We need the main pivot between an arm lever and the head it swings on, in a spring-assisted arm support.

Measure from the middle of the head. The head is 22 mm wide and holds two polymer bushes, 8 mm inside and 6 mm long, whose 1 mm flanges lie on its side faces. The lever is a pressed aluminium channel with two walls 2.5 mm thick, which should stand 24.5 mm apart inside. Each wall has a 5.1 mm hole on the axis.

The lever swings from -20 to 160° many times an hour. The pivot carries about 500 N, shared by both sides, and the arm's load, which sits to one side, also twists the lever by 3 N m. The bushes run dry, in rain and dust. The walls must not be pinched against the bushes. Quantity: 1,600 a year.

The pressed walls are thin and would wear if a pin turned in them. So the pin is fixed to the lever and turns in the bushes, and it doubles as a spacer.

It is 24.5 mm long. An M5 × 8 screw at each end pulls a wall onto its end face, and 0.25 mm of play remains at each bush flange. The screws are set with thread lock, since the swinging could work them loose and free the lever. At 4 N m a screw clamps with about 4,000 N. With friction of 0.15 that holds 600 N. A side carries at most 250 N, plus 3,000 / 17 = 180 N from the twist.

Each end is tapped 7 mm deep and drilled 9 mm, so a short screw cannot bottom. About 5 mm of solid steel stays in the middle.

The pin is turned from stainless 420, hardened to 48 HRC and ground to 7.95 mm. A hard, smooth surface spares the dry bushes, which see at most 430 / (8 × 5) = 11 MPa. The ends have 0.3 mm chamfers for entry.

The model, in OpenSCAD:

```openscad
// Lift pin. Two screws (4 N m) draw the lever's ears onto its ends: it sets their gap, and turns with them. z = 0 is its middle.

$fn = 96;
eps = 0.01;

PIN_D = 8;
PIN_PLAY = 0.05;
PIN_THREAD = 5;
PIN_PITCH = 0.8;
PIN_CHAMFER = 0.3;
FLANGE = 1;
LEVER_PLAY = 0.25;
LIFT_TAP_L = 7;
LIFT_DRILL_L = 9;
DRILL_POINT = 140;
NOSE_W = 22;
LEVER_GAP = NOSE_W / 2 + FLANGE + LEVER_PLAY;  // from the middle to each wall

// A solid of revolution about z from its (r, z) half section.
module turned(profile) {
    rotate_extrude() polygon(profile);
}

// A tapped hole that enters at z = 0 and goes down, with a drill's point at its end.
module tapped_end(tapped, drilled) {
    r = PIN_THREAD / 2;
    drill_r = (PIN_THREAD - PIN_PITCH) / 2;
    turned([
        [0, eps],
        [r, eps],
        [r, -tapped],
        [drill_r, -tapped],
        [drill_r, -drilled],
        [0, -drilled - drill_r / tan(DRILL_POINT / 2)]
    ]);
}

module pin(r, half_length, chamfer) {
    turned([
        [0, -half_length],
        [r - chamfer, -half_length],
        [r, -half_length + chamfer],
        [r, half_length - chamfer],
        [r - chamfer, half_length],
        [0, half_length]
    ]);
}

difference() {
    pin((PIN_D - PIN_PLAY) / 2, LEVER_GAP, PIN_CHAMFER);
    for (turn_over = [0, 180])
        rotate([turn_over, 0, 0])
            translate([0, 0, LEVER_GAP])
                tapped_end(LIFT_TAP_L, LIFT_DRILL_L);
}
```
